Inside each arm of a drone, two 3.2 mm power leads and a 1.8 mm signal lead run through a carbon tube of 15 mm bore. Two M2.5 bolts cross the bore at each end, and vibration would saw the leads through on their threads. Design a guard for one tube end.

From the tube's end face, the bolts cross at 5 and 16 mm at the inner end, and at 16 and 27 mm at the outer end. All lie in one plane through the tube's axis. One part should suit both ends. It goes in after the leads, whose plugs are too big to pass it, and the bolts follow. The power leads run on one side of the bolts, the signal lead on the other. Two guards for each of four arms make 1,200 a year.

The leads are in the tube first, so a closed ring cannot be threaded over them. The guard has to be open on both sides. I use a flat web 1.2 mm thick, as wide as the bore, with three cross sleeves on it. Narrow curved strips along its edges follow the tube's wall.

The sleeves stand at 5, 16 and 27 mm in a length of 32 mm. That covers both bolt patterns, and the part is the same whichever end goes in first. Each is 5.4 mm outside with a 2.9 mm hole, so 1.25 mm of nylon lies between thread and lead. About 4.8 mm stays free on either side, enough for the 3.2 mm leads.

The outside is 14.7 mm, which slides in the 15 mm bore. Printing in PA12 powder makes the crossing holes and the web in one piece, without sharp metal edges.

The part in FreeCAD (millimetres):

```python
"""Bolt sleeve. Slid into a tube's end between the leads: a sleeve for each cross bolt, on a web. One shape serves both ends."""

import FreeCAD as App
import Part
from FreeCAD import Vector

M25_CLEAR = 2.9
PRINT_PLAY = 0.3
BOLT_END, BOLT_PITCH, BOLT_SLEEVE_D, BOLT_SLEEVE_WALL = 5, 11, 5.4, 1.2  # sleeves keep the leads off the cross bolts
ARM_D, ARM_WALL = 18, 1.5  # the wall is thick for stiffness


def rod(d, start, end):
    """A cylinder from one point to another."""
    way = Vector(*end) - Vector(*start)
    return Part.makeCylinder(d / 2, way.Length, Vector(*start), way)


d, length = ARM_D - 2 * ARM_WALL - PRINT_PLAY, 2 * (BOLT_END + BOLT_PITCH)
walls = Part.makeBox(BOLT_SLEEVE_D, 2 * d, length, Vector(-BOLT_SLEEVE_D / 2, -d, 0))
walls = walls.cut(Part.makeCylinder(d / 2 - BOLT_SLEEVE_WALL, length))
web = Part.makeBox(BOLT_SLEEVE_WALL, d, length, Vector(-BOLT_SLEEVE_WALL / 2, -d / 2, 0))
sleeve = walls.fuse(web)

stations = [BOLT_END + k * BOLT_PITCH for k in range(3)]
for z in stations:
    sleeve = sleeve.fuse(rod(BOLT_SLEEVE_D, (0, -d, z), (0, d, z)))
    sleeve = sleeve.cut(rod(M25_CLEAR, (0, -d, z), (0, d, z)))
sleeve = sleeve.common(Part.makeCylinder(d / 2, length))

result = sleeve.removeSplitter()
Part.show(result)
```
